A boat's camera turns on two thin ball bearings, but its printed nylon housing can't hold them accurately. This piece goes between.

Heights are from the lower bearing's underside:

1. Two bearings, 10 × 19 × 5 mm, are stacked from 0 to 10 mm. Their outer rings stand still.
2. The housing's bore is 22.2 mm across from -1 to 10 mm. Below that it narrows to 17.4 mm.
3. A retaining ring turns with the shaft between -1 and 0 mm and sweeps a circle of 16 mm.
4. The bearings go in from above.
5. Load is light: about 1 N of weight and 3 N from a gear. The bearings must stay in line.
6. The inside of the camera is dry. We build 300 a year.

Roundness matters here, and strength doesn't. Aluminium 6061-T6 turned and bored in one chucking gives both bearings a single true bore. The bush is then parted off.

The bore is 19.03 mm, which leaves 0.015 mm a side for retaining compound. A press fit would squeeze such thin rings. The outside is 22 mm, so 0.1 mm of adhesive all round takes up the printed housing's errors. That leaves a wall of 1.5 mm.

A lip 1 mm high at the foot stops the lower bearing. Its 17.4 mm opening touches only the outer ring and clears the turning retaining ring by 0.7 mm. The bush is 11 mm long, flush with the upper bearing, and the mouth is chamfered 0.3 mm to start the bearings straight.

The model, in FreeCAD:

```python
"""Bearing bush. The lower bearing's underside is at z = -1 here, so the brief's heights are 1 mm greater."""

import FreeCAD as App
import Part
from FreeCAD import Vector

PAN_BEARING, PAN_BEARING_Z = (10, 12.9, 19, 5), -1  # 6800, a pair
PAN_BEARING_TOP = PAN_BEARING_Z + 2 * PAN_BEARING[3]
BUSH_D, BUSH_LIP = 22, 17.4


def spun(points):
    """A solid of revolution about z, from its half section (radius, z)."""
    corners = [Vector(r, 0, z) for r, z in points]
    face = Part.Face(Part.makePolygon(corners + corners[:1]))
    return face.revolve(Vector(0, 0, 0), Vector(0, 0, 1), 360)


BUSH_FOOT = PAN_BEARING_Z - 1
BUSH_OUTSIDE = [(PAN_BEARING_TOP, BUSH_D / 2), (BUSH_FOOT, BUSH_D / 2)]
BUSH_R = PAN_BEARING[2] / 2 + 0.015  # room for retaining compound
BUSH_INSIDE = [(PAN_BEARING_TOP, BUSH_R + 0.3), (PAN_BEARING_TOP - 0.3, BUSH_R), (PAN_BEARING_Z, BUSH_R), (PAN_BEARING_Z, BUSH_LIP / 2), (BUSH_FOOT, BUSH_LIP / 2)]

bush = spun([(r, z) for z, r in BUSH_OUTSIDE + BUSH_INSIDE[::-1]])

result = bush
Part.show(result)
```
